You close the rear of a robot gripper and couple it to the arm. Depths run forward from the mating plane.

- The gripper's housing, 49 x 35 mm with 2 mm walls, begins at 10.5 and has a rebate 1.6 mm deep inside its edge.
- Its servo, centred at x = 12, ends at 16 and must be held there. A board at x = -16.5 ends at 9.5, with a notch 15.6 mm wide and 3 mm deep there for the button's guide.
- Flat covers lie on both broad faces. Their 2 mm screws enter at x = ±10.4, depth 6.5. A third screw holds each cover to the housing, at x = 0, depth 42.6.
- Coupling: end face at 2.5. A metal plate on it takes two 2 mm screws, 8 mm long, at y = ±11.4, heads 0.3 deep. Under the plate lies an 18 mm contact board with a socket on its back. Two hooks at 12.3 to 14.4 mm radius, undersides 0.8 mm beyond the plane, 56° and 236° from the lock button. The button's 5.4 mm stem, at x = -17.6, needs a guide and a spring floor at 10.8.

Tilt 0.4 N m. 5,000 a year.

I make it a shallow ABS cup with 2 mm walls and rear corners rounded by 8 mm. A lip, 0.95 mm thick and 1.5 mm long, enters the housing's rebate, so the seam stays in line.

From its floor, a rib of 6 x 1.6 mm reaches to 16 mm and holds the servo, and two lower ribs stop the board at 9.5 mm. The covers' rear screws enter pads here. As the covers are also screwed to the housing, they tie the foot to it without screws of its own.

The hooks are 1.6 mm thick. Tilt of 0.4 N m puts 0.4 / 0.022 / 2 = 9 N on each, far below what they bear. Windows under them let the core form them without slides.

The plate's screws have bosses to 9.3 mm. A 15.6 mm opening clears the contact board's socket, and two unevenly set pegs let that board fit only one way. The button's guide has a pip that centres its spring.

The model, in CadQuery:

```python
"""Gripper foot."""

import math
import cadquery as cq

WALL = 2
DRAFT = 0.6
BOSS_DRAFT = 0.8
PLAY = 0.1
LEAD_IN = 0.3
LAP, LAP_WALL = 1.5, 0.95  # the lap joint of two shells
PILOT = 1.6
BOSS = 4.4
GAP = 2.5
CLAW_IN, CLAW_OUT, CLAW_FROM, CLAW_TO = 14.4, 16.5, 42, 86
KEY_FROM, KEY_TO = 12, 78  # the claw beside a lock button is longer: half a turn round, two such claws meet, and the modules don't go together
HOOK_IN = 12.3
HOOK_TO = 70
HOOK_ROOT = 0.3
CLAW_LEAD_IN = 0.8
LUG = 0.8
RAMP = 1.5
PLATE_SCREWS, PLATE_BOSS_END = ((0, 11.4), (0, -11.4)), 9.3
CONTACT_T = 1
LEAD_HOLE = 15.6
CONTACT_PEG_D, CONTACT_PEG_R, CONTACT_PEGS = 1.4, 9.1, (150, 305)  # unevenly set, so that the board fits one way
LOCK_X = 17.6
LOCK_D = 5.4
LOCK_BOSS = 8.4
LOCK_BOSS_TOP = -4.2
LOCK_LOW, BLADE_LOW, LOCK_TRAVEL, LOCK_WALL = -9, -5.1, 1.8, 0.95
THUMB_W = 4.4
THUMB_END = 23.5
NOSE_BACK = 1.1
NOSE_TOP = 1.3
NOSE_TOE = 10.75
TOE_PLAY = 0.6  # the button is gated on the end of its toe, which slides on nothing
WEDGE, WEDGE_SPARE = 15, 0.6  # the nose's flank wedges the other plate against the hooks, and can rise this much more to take up scatter
LOCK_SPRING_D = 3.2
LOCK_SPRING_WIRE = 0.4
LOCK_FLOOR = LOCK_LOW - LOCK_TRAVEL
STOP_Y = 8.8
MICRO = dict(long=23.3, wide=12.1, high=24.4, axis=6, collar=0.8, spline=4.8, teeth=20, reach=3.5, screw=2)
BOARD_L = 34
HAND_W = 49
HAND_H = 35
HAND_CORNER = 8
HAND_SEAM = GAP + HAND_CORNER
COVER_SCREWS = ((0, 42.6), (10.4, 6.5), (-10.4, 6.5))
JAW_X = 12
JAW_Z = 22
HAND_BOARD = (-17, 0, 26.5)


def polar(radius, angle):
    return radius * math.cos(math.radians(angle)), radius * math.sin(math.radians(angle))


def lean(height, angle=DRAFT):
    return abs(height) * math.tan(math.radians(angle))


def rib(x0, x1, y0, y1, z0, z1):
    """A drafted block, full size at z0 and narrower toward z1."""
    return (
        cq.Workplane("XY", origin=((x0 + x1) / 2, (y0 + y1) / 2, z0))
        .rect(abs(x1 - x0), abs(y1 - y0))
        .extrude(z1 - z0, taper=DRAFT)
    )


def peg(d, z0, z1, spots=((0, 0),), angle=0):
    """Round bosses, of diameter d at z0; with an angle they narrow toward z1."""
    return cq.Workplane("XY", origin=(0, 0, z0)).pushPoints(spots).circle(d / 2).extrude(z1 - z0, taper=angle)


def sector(r0, r1, a0, a1, z0, z1, angle=DRAFT):
    """A drafted piece of a ring, full size at z0 and narrower toward z1."""
    inset = lean(z1 - z0, angle)
    ring = (
        cq.Workplane("XZ")
        .polyline([(r0, z0), (r1, z0), (r1 - inset, z1), (r0 + inset, z1)])
        .close()
        .revolve(360, (0, 0), (0, 1))
    )
    slice_ = (
        cq.Workplane("XY", origin=(0, 0, z0))
        .polyline([(0, 0), polar(HAND_W, a0), polar(HAND_W, a1)])
        .close()
        .extrude(z1 - z0, taper=angle)
    )
    return ring.intersect(slice_)


def wedge_y(z):
    """The flank of the lock button's nose, and of the other plate, at this height."""
    return -NOSE_BACK - (NOSE_TOP - z) * math.tan(math.radians(WEDGE))


def claw(start=CLAW_FROM, end=CLAW_TO):
    """A claw with its hook."""
    z0, z1 = -GAP - 0.2, GAP - PLAY
    post = sector(CLAW_IN, CLAW_OUT, start, end, z0, z1, BOSS_DRAFT)
    hook = sector(HOOK_IN, CLAW_OUT - 1, CLAW_FROM, HOOK_TO, z0, z1, BOSS_DRAFT)
    return (
        post.union(hook)
        .edges(">Z")
        .filter(lambda e: e.geomType() == "LINE" or e.radius() < CLAW_IN + 1)
        .chamfer(CLAW_LEAD_IN)
    )


def hook_window():
    """The opening under a hook, through which the mould forms it."""
    middle = (CLAW_FROM + HOOK_TO) / 2
    # the hook's underside rises toward its leading end
    above = (
        cq.Workplane("XY")
        .box(60, 60, 10, centered=(True, True, False))
        .rotate((0, 0, 0), (1, 0, 0), RAMP)
        .rotate((0, 0, 0), (0, 0, 1), middle)
        .translate((0, 0, LUG))
    )
    return (
        sector(HOOK_IN - 0.3, CLAW_IN + 0.25, CLAW_FROM - 2, HOOK_TO + 1.5, -GAP - WALL - 0.2, GAP)
        .cut(above)
        .faces(">Z")
        .edges(cq.selectors.NearestToPointSelector((*polar(CLAW_IN, middle), LUG)))
        .fillet(HOOK_ROOT)
    )


def lip_section(wide, deep, z):
    grow = -LAP_WALL - PLAY
    outline = cq.Sketch().rect(wide + 2 * grow, deep + 2 * grow).vertices().fillet(1.3 + grow)
    return outline.moved(cq.Location(cq.Vector(0, 0, z)))


HAND_FACE = HAND_H / 2

# Drawn upside down: z = 0 is the mating plane, depths run toward -z, and x is reversed, so the button is at x = +17.6.
inner, end = HAND_FACE - WALL, -HAND_SEAM - LAP
face = -GAP

room = (
    rib(WALL - HAND_W / 2, HAND_W / 2 - WALL, -inner, inner, end, -GAP - WALL)
    .edges("|Y and >Z")
    .fillet(HAND_CORNER - WALL)
)
for s in (1, -1):
    for x, z in COVER_SCREWS[1:]:
        room = room.cut(rib(x - BOSS / 2, x + BOSS / 2, s * (inner - 2.8), s * HAND_FACE, -GAP, -z - BOSS / 2))
    room = room.cut(rib(13, HAND_W / 2, s * (STOP_Y - 0.7), s * (STOP_Y + 0.7), -GAP, BOARD_L / 2 - HAND_BOARD[2]))

flat = HAND_W / 2 - HAND_CORNER
bend, _ = polar(HAND_CORNER, 45)
foot = (
    cq.Workplane("XZ")
    .moveTo(-HAND_W / 2, -HAND_SEAM)
    .lineTo(HAND_W / 2, -HAND_SEAM)
    .threePointArc((flat + bend, -HAND_SEAM + bend), (flat, -GAP))
    .lineTo(-flat, -GAP)
    .threePointArc((-flat - bend, -HAND_SEAM + bend), (-HAND_W / 2, -HAND_SEAM))
    .close()
    .extrude(HAND_FACE, both=True)
)
lip = (
    cq.Workplane("XY")
    .placeSketch(
        lip_section(HAND_W, HAND_H, -HAND_SEAM),
        lip_section(HAND_W, HAND_H, end + LEAD_IN),
        lip_section(HAND_W - 2 * LEAD_IN, HAND_H - 2 * LEAD_IN, end),
    )
    .loft(ruled=True)
)
foot = foot.union(lip)

# The swelling of the rounded corner round the lock button.
spot = [(LOCK_X, 0)]
foot = foot.union(peg(LOCK_BOSS + 0.2, -9, LOCK_BOSS_TOP, spot, angle=1))
foot = foot.cut(room)
foot = foot.union(rib(-JAW_X - 3, -JAW_X + 3, -0.8, 0.8, -GAP - 1, MICRO["axis"] - JAW_Z))  # holds the servo in its pocket

# Claws, screw bosses and button pocket on a module's end face
foot = foot.union(claw(KEY_FROM, KEY_TO)).union(claw().rotate((0, 0, 0), (0, 0, 1), 180))
window = hook_window()
foot = foot.cut(window).cut(window.rotate((0, 0, 0), (0, 0, 1), 180))

# Cored holes for the 2 mm screws
foot = (
    foot.union(peg(BOSS, face - 1, -PLATE_BOSS_END, PLATE_SCREWS, angle=BOSS_DRAFT))
    .cut(peg(PILOT + lean(-PLATE_BOSS_END - face, BOSS_DRAFT), face, -PLATE_BOSS_END, PLATE_SCREWS, angle=BOSS_DRAFT))
    .cut(peg(PILOT + 2 * LEAD_IN, face, face - 2 * LEAD_IN, PLATE_SCREWS, angle=45))
)

# The guide of the lock button's stem, the slot for its blade, and the pip that centres its spring.
floor, slot_floor = LOCK_FLOOR, BLADE_LOW - LOCK_TRAVEL - PLAY
x0, y0, y1 = NOSE_TOE - TOE_PLAY, wedge_y(-WEDGE_SPARE) - PLAY, NOSE_BACK + PLAY
thumb_l, thumb_w = THUMB_END - LOCK_X + 0.4, THUMB_W + 0.4
thumb_lean = 2 * lean(LOCK_BOSS_TOP - face)
# The lock button's ledge
thumb = (
    cq.Workplane("XY", origin=((LOCK_X + THUMB_END) / 2, 0, face))
    .slot2D(thumb_l, thumb_w)
    .workplane(offset=LOCK_BOSS_TOP - face)
    .slot2D(thumb_l - thumb_lean, thumb_w - thumb_lean)
    .loft(ruled=True)
)
foot = (
    foot.union(peg(LOCK_D + 2 * (PLAY + LOCK_WALL), face - 1.9, floor - 0.9, spot, angle=DRAFT))
    .union(rib(x0 - LOCK_WALL, LOCK_X, y0 - LOCK_WALL, y1 + LOCK_WALL, face - 1.9, slot_floor - 0.9))
    .cut(peg(LOCK_D + 2 * PLAY, face, floor, spot, angle=DRAFT))
    .cut(rib(x0, LOCK_X, y0, y1, face, slot_floor))
    .cut(thumb)
    .union(peg(LOCK_SPRING_D - 2 * LOCK_SPRING_WIRE - 0.2, floor, floor + 1.5, spot, angle=8))
)

contact_pegs = [polar(CONTACT_PEG_R, angle) for angle in CONTACT_PEGS]
foot = foot.cut(peg(LEAD_HOLE, face, face - WALL))
foot = foot.union(peg(CONTACT_PEG_D, face, face + CONTACT_T - PLAY, contact_pegs, angle=8))

cover_pilots = (
    cq.Workplane("XZ")
    .workplane(offset=inner - 3)
    .pushPoints([(x, -z) for x, z in COVER_SCREWS[1:]])
    .circle(PILOT / 2)
    .extrude(HAND_FACE - inner + 3)
)
foot = foot.cut(cover_pilots).cut(cover_pilots.mirror("XZ"))

result = foot
```
